- Sits between reducer and motor in a knee drive; z is measured from the output face.
- Reducer ring: flange 85 mm across, z = 39 to 44, with twelve 4.5 mm holes on a 75 mm circle from 15°. M4 threads lie in the housing beneath. Its teeth, 68 mm across, reach z = 49.
- Motor housing: face at z = 55.5, spigot 74.98 mm across and 2 long. On an 82 mm circle it has six M4 holes from 0° and three M3 holes, from 30° on a left knee and from 90° on a right one; one part serves both.
- Windings: 44 to 64 mm across, from z = 52.1.
- Rotor bearing: 12 × 21 × 5 at z = 45 to 50, held both ways against 200 N.
- Spinning close to it: the wave generator, up to z = 43.5 within 44 mm across and up to 48.5 outside that, with a 14.5 mm nose that meets the bearing; and the rotor shaft's collar, 33 mm across, from z = 53.
- The leg's full 132 N m passes from the motor's screws to the reducer ring, and for a moment up to 265 when a stop damps a fast bend.
- Grease must stay on the reducer's side.
- Number needed: 40 a year.

The part centres three neighbours on one axis, so it is turned from 7075 bar; spot faces and holes follow on the mill.

An 85 mm recess, 2 mm deep, sits over the reducer's flange, and a 75 mm bore takes the motor's spigot. Between them a web only 2 mm thick, at z = 49.5 to 51.5, leaves 0.5 mm to the teeth and 0.6 mm to the windings. It also keeps the grease in, with sealant on the flange faces and a sealed bearing in its middle; an open one would let grease through to the motor.

The torque stays in the 90 mm rim. Six M4 screws take 132 / 0.041 / 6 = 537 N each from the motor side, and twelve pass on 293 N each to the reducer. The rare 265 N m doubles both, which is still to be tested. The twelve are countersunk at the bottom of 10 mm spot faces, below the motor's face.

The bearing sits in a 27 mm boss. An 18 mm lip holds its outer ring on one side and a snap ring on the other, so thrust either way is taken.

The model, in build123d:

```python
"""Knee bearing shield. Centred on the circular spline, which it clamps to the gear housing with flange sealant on both faces; it carries the motor."""

import math
from build123d import *

FLANGE_PCD = 82
WAVE_Z = (29, 41.5)
FLANGE_D, FLANGE_Z, SPIGOT_D = 90, (43, 50, 53), 75
FRONT_BEARING_Z = WAVE_Z[1]
FRONT_BEARING = (12, 21)
BEARING_W = 5
SHIELD_BOSS_D = 27
SHIELD_BOSS_Z = 49
SNAP_GROOVE = (21.7, 1.1)
SNAP_RING = (18.2, 1)
LEAD_ANGLE = 30
KNEE_LIFT, KNEE_STACK = 5.5, 2  # by which the knee's motor housing stands further out than the hip drive's, and its motor is longer
KNEE_SPLINE_BOLTS = (75, 12, 15)
KNEE_SPLINE_D = 85
KNEE_SPLINE_Z = (39, 44, 49)
SPLINE_LIP = 2
SPOT_FACE_D = 10
KNEE_THREAD = 8.5
KNEE_WEB_Z, KNEE_ROOM_D, KNEE_SHIELD_FLOOR = (49.5, 51.5), (68.5, 65), SHIELD_BOSS_Z + KNEE_LIFT - KNEE_STACK  # the shield's web, and its rooms for the spline and the winding
IN = (0, 0, -1)
FROM_TOP = (Align.CENTER, Align.CENTER, Align.MAX)
PITCH = {2.5: 0.45, 3: 0.5, 4: 0.7, 5: 0.8, 6: 1, 8: 1.25}
CLEAR = {2.5: 2.9, 3: 3.4, 4: 4.5, 5: 5.5, 6: 6.6}


def sin(a):
    return math.sin(math.radians(a))


def cos(a):
    return math.cos(math.radians(a))


def ring(pcd, count, start=0, z=0):
    return [(pcd / 2 * cos(start + k * 360 / count), pcd / 2 * sin(start + k * 360 / count), z) for k in range(count)]


def turned(steps, mode=Mode.ADD):
    """Revolves a half section given by corners (diameter, z), with a chamfer as a third number."""
    points, corners = [Vector(s[0] / 2, s[1]) for s in steps], []
    for k, (point, step) in enumerate(zip(points, steps)):
        near = (points[k - 1], points[(k + 1) % len(points)])
        corners += [point + (p - point).normalized() * step[2] for p in near] if len(step) > 2 else [point]
    revolve(Plane.XZ * Face(Wire.make_polygon(corners)), Axis.Z, mode=mode)


def facing(spots, way):
    return Locations(*[Plane(spot, z_dir=-Vector(way)) for spot in spots])


def pegs(spots, way, d, length, mode=Mode.ADD):
    with facing(spots, way):
        Cylinder(d / 2, length, align=FROM_TOP, mode=mode)


def drilled(spots, way, d, depth, lead_in=0):
    pegs(spots, way, d, depth, Mode.SUBTRACT)
    if lead_in:
        with facing(spots, way):
            Cone(d / 2, d / 2 + lead_in, lead_in, align=FROM_TOP, mode=Mode.SUBTRACT)


def tapped(spots, way, d, depth):
    """Blind threads, with the tapping drill's hole two pitches deeper."""
    drilled(spots, way, d, depth)
    drilled(spots, way, d - PITCH[d], depth + 2 * PITCH[d])


def sunk(spots, way, d, depth):
    """Clearance holes for countersunk screws, ISO 10642."""
    drilled(spots, way, CLEAR[d], depth, (2.24 * d - CLEAR[d]) / 2)


def fixed_seat(lift=0):
    """Half section of the boss that holds the 6801's outer ring between a snap ring and a lip, from its mouth round to its outside."""
    (groove_d, groove_w), seat, floor = SNAP_GROOVE, FRONT_BEARING[1], FRONT_BEARING_Z + lift
    flank = floor + BEARING_W + SNAP_RING[1]
    return [(seat, SHIELD_BOSS_Z + lift, 0.3), (seat, flank), (groove_d, flank), (groove_d, flank - groove_w), (seat, flank - groove_w),
            (seat, floor), (seat - 3, floor), (seat - 3, floor - 1), (SHIELD_BOSS_D, floor - 1)]


with BuildPart() as shield:
    back, top, (under, over), floor = KNEE_SPLINE_Z[1], FLANGE_Z[1] + KNEE_LIFT, KNEE_WEB_Z, KNEE_SHIELD_FLOOR
    turned([*fixed_seat(KNEE_LIFT - KNEE_STACK), (SHIELD_BOSS_D, under), (KNEE_ROOM_D[0], under), (KNEE_ROOM_D[0], back), (KNEE_SPLINE_D, back), (KNEE_SPLINE_D, back - SPLINE_LIP, 0.3),
            (FLANGE_D, back - SPLINE_LIP, 0.5), (FLANGE_D, top, 0.5), (SPIGOT_D, top, 0.3), (SPIGOT_D, floor), (KNEE_ROOM_D[1], floor), (KNEE_ROOM_D[1], over), (SHIELD_BOSS_D, over), (SHIELD_BOSS_D, floor)])
    drilled(ring(*KNEE_SPLINE_BOLTS, top), IN, SPOT_FACE_D, top - floor)
    sunk(ring(*KNEE_SPLINE_BOLTS, floor), IN, 4, floor - back)
    tapped(ring(FLANGE_PCD, 6, z=top), IN, 4, KNEE_THREAD)
    tapped(ring(FLANGE_PCD, 6, LEAD_ANGLE, top), IN, 3, KNEE_THREAD)

result = shield.part
```
